Sheet-steel covers enclose the lower half of a laser cutter. They hang on a welded frame, and this is its upright at each corner.

- It stands on the base's flat top and ends level with the frame's upper face, 475 mm higher.
- Rails 30 mm square are welded to it, with their outer faces flush with its own: one along the side from 1.5 to 31.5 mm above the base, and one along the side and one along the end from 445 to 475 mm.
- 1.5 mm cover sheet lies against its two outer faces and is stitch welded to it from inside.
- A post of the upper cover, also 30 mm square, stands on its top end.
- Load: a quarter of 135 kg of covers, and a person leaning with 100 N at the top.
- The frame is powder coated after welding.
- 400 a year.

Rails of 30 mm that end flush on two faces call for a post of the same width, so it is 30 mm square tube with a 2 mm wall, in S235, which welds readily. Flat outer faces also give the cover sheet a full bearing.

The wall is ample. A quarter of the covers is 331 N on about 220 mm², 1.5 MPa. If one post took the whole sideways push alone, as a cantilever, 100 N x 475 mm on a section modulus of 1,865 mm³ would give 25 MPa.

The tube is sawn square to 475 mm. That length sets the height of the joint above it, so the saw stop matters more than any other dimension. The only other feature is a 3.5 mm vent hole halfway up one face, drilled in a jig and turned inward so that it does not show. All four posts are the same piece.

CAD program (build123d, mm):

```python
"""Corner post, drawn lying down: x runs up the post from the middle of its length, and +z is the face turned inward."""

from build123d import *

X, Y, Z = Vector(1, 0, 0), Vector(0, 1, 0), Vector(0, 0, 1)
CUT = Mode.SUBTRACT
LOW = (Align.CENTER, Align.CENTER, Align.MIN)
SEAM_Z = 670
BASE_Z = 95
BASE_H = 100
BASE_TOP = BASE_Z + BASE_H
TUBE = 30
TUBE_WALL = 2


def at(point, normal=Z, x_dir=None):
    """A place whose z axis is the normal."""
    if x_dir is None:
        x_dir = Y if abs(normal.X) > 0.9 else X
    return Plane(point, x_dir - normal * x_dir.dot(normal), normal).location


def block(x0, x1, y0, y1, z0, z1, mode=Mode.ADD, r=0, along=Axis.Z):
    """A box between limits; r rounds its edges along one axis."""
    box = Solid.make_box(abs(x1 - x0), abs(y1 - y0), abs(z1 - z0), Plane((min(x0, x1), min(y0, y1), min(z0, z1))))
    add(box.fillet(r, box.edges().filter_by(along)) if r else box, mode=mode)


def peg(points, way, d, length, mode=Mode.ADD):
    with Locations(*[at(p, way) for p in points]):
        Cylinder(d / 2, length, align=LOW, mode=mode)


def drill(points, way, d, depth):
    peg(points, way, d, depth, CUT)


def tube(length, w=TUBE, h=TUBE, wall=TUBE_WALL):
    """Hollow section along x."""
    block(-length / 2, length / 2, -w / 2, w / 2, -h / 2, h / 2, r=1.5 * wall, along=Axis.X)
    block(-length / 2, length / 2, wall - w / 2, w / 2 - wall, wall - h / 2, h / 2 - wall, CUT, 0.5 * wall, Axis.X)


length = SEAM_Z - BASE_TOP

with BuildPart() as part:
    tube(length)
    drill([(0, 0, TUBE / 2)], -Z, 3.5, TUBE_WALL)  # vent

result = part.part
```
